Design the shaft that drives a winch drum from a worm wheel. Positions run from the drum's middle toward the wheel.

- Housing bushes, bore 50.1: −342 to −302, 196.5 to 238, 290.3 to 331.8. The last two hold O-rings.
- Drum bushes, bore 50.1: −205 to −165 and 147.5 to 195.5.
- Worm wheel: 46 wide, centred on 264, bore up to 68, between 3 mm thrust washers, bore 50.4. These have 0.3 play between the housing bushes and must locate the shaft.
- Clutch: four hard 12 mm dowels from −287 to −209, axes 27 from the centre. They key the shaft to the drum and lift out by 4. The drum can shift 1 mm.
- Retaining ring, standard for 50 mm: inner face at −294.35.

Torque is 6.0 kN m from wheel to dowels. The bush at −322 takes 64 kN sideways, against a clutch body, bore 50.4, that ends at −288. We build 400 a year.

Five bushes want a plain 50 mm shaft and the wheel wants a strong drive, so only the wheel's seat is raised. There I hob an involute spline, module 2 with 28 teeth, 60 over the tips. Its root is 51, above the journals, so the hob runs out clear of them. They are ground from each end up to the spline. Its ends stand between the thrust washers and locate the shaft.

The dowels bed in four keyways cut at 12.7 mm, so that they drop in easily. They are 4 deep, equal to the dowels' lift. Their straight part is 82 long, for the drum's shift.

The keyways leave a 42 mm core: 16 × 6.0 × 10⁶ / (π × 42³) = 412 MPa in shear. At −288 the sideways load bends it with 64 × 0.034 = 2.2 kN m, or 300 MPa. Both call for 42CrMo4 hardened to 40 HRC.

End chamfers of 1.5 mm lead the shaft through the O-rings, and a 47 mm groove takes the retaining ring. The clutch end enters through the bush at 196.5 to 238, so the groove and the keyways cross its O-ring too. It dips 0.5 mm into them, and sharp edges would cut it. So the groove's edges have 0.2 mm chamfers, which leave the retaining ring 1.3 mm of wall. A second cut along each keyway, 2.5 deep with a 20 mm ball cutter, breaks the sides by 0.2 mm and leaves the dowels 3.1 of their 3.4 mm of wall. Toward the wheel, where the O-ring climbs out, this cut makes a ramp 0.9 deep at about 40°, flatter than the end chamfers; a 0.5 mm round would start only 0.3 deep. Toward the clutch it stops 0.5 short, to stay clear of the groove, and still breaks the edge by about 0.1 mm.

CAD program (FreeCAD, mm):

```python
"""Drum shaft. The ends of the raised spline stand between the thrust washers, and so place the shaft and the drum."""

from math import acos, cos, pi, radians, sin, tan
import FreeCAD as App
import Part
from FreeCAD import Vector

DRUM_GAP = 350
FLANGE_T = 17
DRUM_END = DRUM_GAP / 2 + FLANGE_T
DRUM_BUSH_FLANGE_T = 3.5
SHAFT_D, SHAFT_ENDS, SHAFT_CHAMFER = 50, (-338, 338), 1.5
SPLINE_MODULE = 2
SPLINE_TEETH = 28
SPLINE_PRESSURE = 25
SPLINE_PLAY = 0.08
SPLINE_R = SPLINE_MODULE * SPLINE_TEETH / 2
SPLINE_ROOT, SPLINE_TIP = SPLINE_R - 1.25 * SPLINE_MODULE, SPLINE_R + SPLINE_MODULE
BUSH_L = 41.5
BUSH_FLANGE_T = 4
CLIP_GROOVE_D = 47
CLIP_GROOVE_W = 2.15
WHEEL_W = 46
THRUST_T = 3
WORM_X = 264
CASE_BOSS = (-WHEEL_W / 2 - THRUST_T - BUSH_L, -WHEEL_W / 2 - THRUST_T - BUSH_FLANGE_T)
DRUM_FLOAT = WORM_X + CASE_BOSS[0] - DRUM_END - DRUM_BUSH_FLANGE_T
BODY_L = 96
DOWEL_D = 12
DOWEL_L = 78
DOWEL_R = 27
FLUTE_D = 12.7
BALLS_AT = (42, 70)
DOWEL_AT = (sum(BALLS_AT) - DOWEL_L) / 2
RETAINER_T = 6.35
CLIP_X = -DRUM_END - BODY_L - RETAINER_T
CLIP_EDGE = 0.2  # chamfers on the groove, which crosses an O-ring
LEAD_D, LEAD_DEEP, LEAD_SHORT = 20, 2.5, 0.5  # the second cut along the keyways; it stops short of the groove


def steps(*rounds):
    """The outline of a stepped round from (diameter, from, to) rows; a row with one place is a corner."""
    return [(d / 2, z) for d, *ends in rounds for z in ends]


def rod(*rounds):
    """The half section of a solid stepped round."""
    outline = [(0, rounds[0][1]), *steps(*rounds), (0, rounds[-1][-1])]
    points = [Vector(x, 0, z) for x, z in outline]
    return Part.Face(Part.makePolygon(points + points[:1]))


FLUTE_R = DOWEL_R + (FLUTE_D - DOWEL_D) / 2
FLUTE_X = (-DRUM_END - DOWEL_AT - DOWEL_L - 1, -DRUM_END - DOWEL_AT + 2 + DRUM_FLOAT)
LEAD_R = SHAFT_D / 2 - LEAD_DEEP + LEAD_D / 2
LEAD_X = (FLUTE_X[0] + LEAD_SHORT, FLUTE_X[1])


def flutes(d, radius, ends):
    """Four ball-ended cuts along the shaft, with their axes at the radius."""
    flute = Part.makeCylinder(d / 2, ends[1] - ends[0] + d)
    rims = [e for e in flute.Edges if isinstance(e.Curve, Part.Circle)]
    flute = flute.makeFillet(d / 2 - 0.01, rims)
    flute = flute.translated(Vector(radius, 0, ends[0] - d / 2))
    return [flute.rotated(Vector(0, 0, 0), Vector(0, 0, 1), i * 90) for i in range(4)]


def spline(root, tip, length, play=0):
    """The spline between two radii; play thins its teeth."""
    involute = lambda r: tan(angle := acos(SPLINE_R * cos(radians(SPLINE_PRESSURE)) / r)) - angle
    half = lambda r: (pi * SPLINE_MODULE / 2 - play) / 2 / SPLINE_R + involute(SPLINE_R) - involute(r)
    side = [Vector(r * cos(half(r)), r * sin(half(r)), 0) for r in (root - 0.1, SPLINE_R, tip)]
    other = [Vector(p.x, -p.y, 0) for p in side]
    outline = Part.Wire([
        Part.Arc(side[0], side[1], side[2]).toShape(),
        Part.Arc(side[2], Vector(tip, 0, 0), other[2]).toShape(),
        Part.Arc(other[2], other[1], other[0]).toShape(),
        Part.LineSegment(other[0], side[0]).toShape(),
    ])
    tooth = Part.Face(outline).extrude(Vector(0, 0, length))
    teeth = [
        tooth.rotated(Vector(0, 0, 0), Vector(0, 0, 1), i * 360 / SPLINE_TEETH)
        for i in range(SPLINE_TEETH)
    ]
    return Part.makeCylinder(root, length).multiFuse(teeth).removeSplitter()


shaft = rod(
    (SHAFT_D - 2 * SHAFT_CHAMFER, SHAFT_ENDS[0]),
    (SHAFT_D, SHAFT_ENDS[0] + SHAFT_CHAMFER, CLIP_X - CLIP_GROOVE_W - CLIP_EDGE),
    (SHAFT_D - 2 * CLIP_EDGE, CLIP_X - CLIP_GROOVE_W),
    (CLIP_GROOVE_D, CLIP_X - CLIP_GROOVE_W, CLIP_X),
    (SHAFT_D - 2 * CLIP_EDGE, CLIP_X),
    (SHAFT_D, CLIP_X + CLIP_EDGE, SHAFT_ENDS[1] - SHAFT_CHAMFER),
    (SHAFT_D - 2 * SHAFT_CHAMFER, SHAFT_ENDS[1]),
).revolve(Vector(0, 0, 0), Vector(0, 0, 1), 360)

shaft = shaft.cut(flutes(FLUTE_D, FLUTE_R, FLUTE_X))
shaft = shaft.cut(flutes(LEAD_D, LEAD_R, LEAD_X))  # breaks the keyways' edges, and lets the O-ring climb out

shaft = shaft.fuse(
    spline(SPLINE_ROOT, SPLINE_TIP, WHEEL_W, SPLINE_PLAY).translated(Vector(0, 0, WORM_X - WHEEL_W / 2))
)

result = shaft.removeSplitter()
Part.show(result)
```
